One half of a split wheel for a small robot. The two halves bolt back to back and trap a pneumatic tyre, so that a punctured tube can be changed with spanners. Datum: the plane where the halves meet.

- Tyre, 6 × 2: bead seat 76 mm diameter, flange 89 mm. The bead lies 11 to 16 mm from the datum.
- Inflated to 2.5 bar, with an inner tube.
- Valve: its rubber foot, 8.3 mm across, passes through the seat wall centred 5.9 mm from the datum. It must not foul the bead.
- Hub: 19.6 mm spigot, four M6 bolts on a 54 mm circle.
- Nothing may stand more than 22 mm from the datum.
- Used on dry floors and paving; scuffs are normal.
- The shop has no press dies. It needs 480 a year.

Pressure on the tyre's sidewall, between the bead at 38 mm radius and its widest line at 57 mm, pushes the flange outward with about 0.25 × π × (57² − 38²) = 1.4 kN. That is some 350 N a bolt. I use 1.52 mm DC01 steel, which is ductile enough to spin, and would prove the first rims with a pressure test.

Spinning over a former suits a round shell without dies. It asks for generous corners: 2.5 mm inside where the disc turns into the seat, and 2 mm where the seat flares into the flange. The flange leans out by 15°.

The disc has a 20 mm bore and four 6.6 mm bolt holes. The valve hole is 8.5 mm. Centred at 5.9 mm, it ends at 10.2 mm, just short of the bead. Powder coating keeps off rust.

CAD program (CadQuery, mm):

```python
"""Outer rim."""

import math
import cadquery as cq

CLEAR = {2.5: 2.9, 3: 3.4, 4: 4.5, 6: 6.6}  # clearance holes
RIM_T = 1.52  # for 2.5 bar in the tyre
SEAT_D, FLANGE_D = 76, 89  # bead seat of a 6 x 2 tyre
RIM_CORNER, RIM_FLARE, SEAT_L, FLARE_ANGLE = 2.5, 2, 14, 75
RIM_BORE = 20
BOLT_CIRCLE = 54
BOLTS = 4
VALVE_HOLE = 8.5
VALVE_Z = 5.9


def polar(r, angle, center=(0, 0)):
    return center[0] + r * math.cos(math.radians(angle)), center[1] + r * math.sin(math.radians(angle))


def rim_line(depth):
    """Radius and height along a rim half, at that depth under the face that the tyre touches: disc, corner (3 points), flare (3 points), edge."""
    corner, flare = RIM_CORNER + RIM_T, RIM_FLARE
    on_corner = [polar(corner - depth, a, (SEAT_D / 2 - corner, corner)) for a in (-90, -45, 0)]
    on_flare = [polar(flare + depth, 180 - a, (SEAT_D / 2 + flare, SEAT_L)) for a in (0, FLARE_ANGLE / 2, FLARE_ANGLE)]
    lip = (FLANGE_D / 2 - SEAT_D / 2 - flare + polar(flare, FLARE_ANGLE)[0]) / math.sin(math.radians(FLARE_ANGLE))
    return [(RIM_BORE / 2, depth), *on_corner, *on_flare, polar(lip, 90 - FLARE_ANGLE, on_flare[-1])]


valve = True

outer, inner = rim_line(0), rim_line(RIM_T)
rim = (
    cq.Workplane("XZ")
    .moveTo(*outer[0])
    .lineTo(*outer[1])
    .threePointArc(outer[2], outer[3])
    .lineTo(*outer[4])
    .threePointArc(outer[5], outer[6])
    .lineTo(*outer[7])
    .lineTo(*inner[7])
    .lineTo(*inner[6])
    .threePointArc(inner[5], inner[4])
    .lineTo(*inner[3])
    .threePointArc(inner[2], inner[1])
    .lineTo(*inner[0])
    .close()
    .revolve(360, (0, 0, 0), (0, 1, 0))
)
rim = rim.cut(
    cq.Workplane("XY")
    .polarArray(BOLT_CIRCLE / 2, 45, 360, BOLTS)
    .circle(CLEAR[6] / 2)
    .extrude(2 * RIM_T)
)
if valve:
    rim = rim.cut(
        cq.Workplane("YZ", origin=(SEAT_D / 2, 0, VALVE_Z))
        .circle(VALVE_HOLE / 2)
        .extrude(3, both=True)
    )

result = rim
```
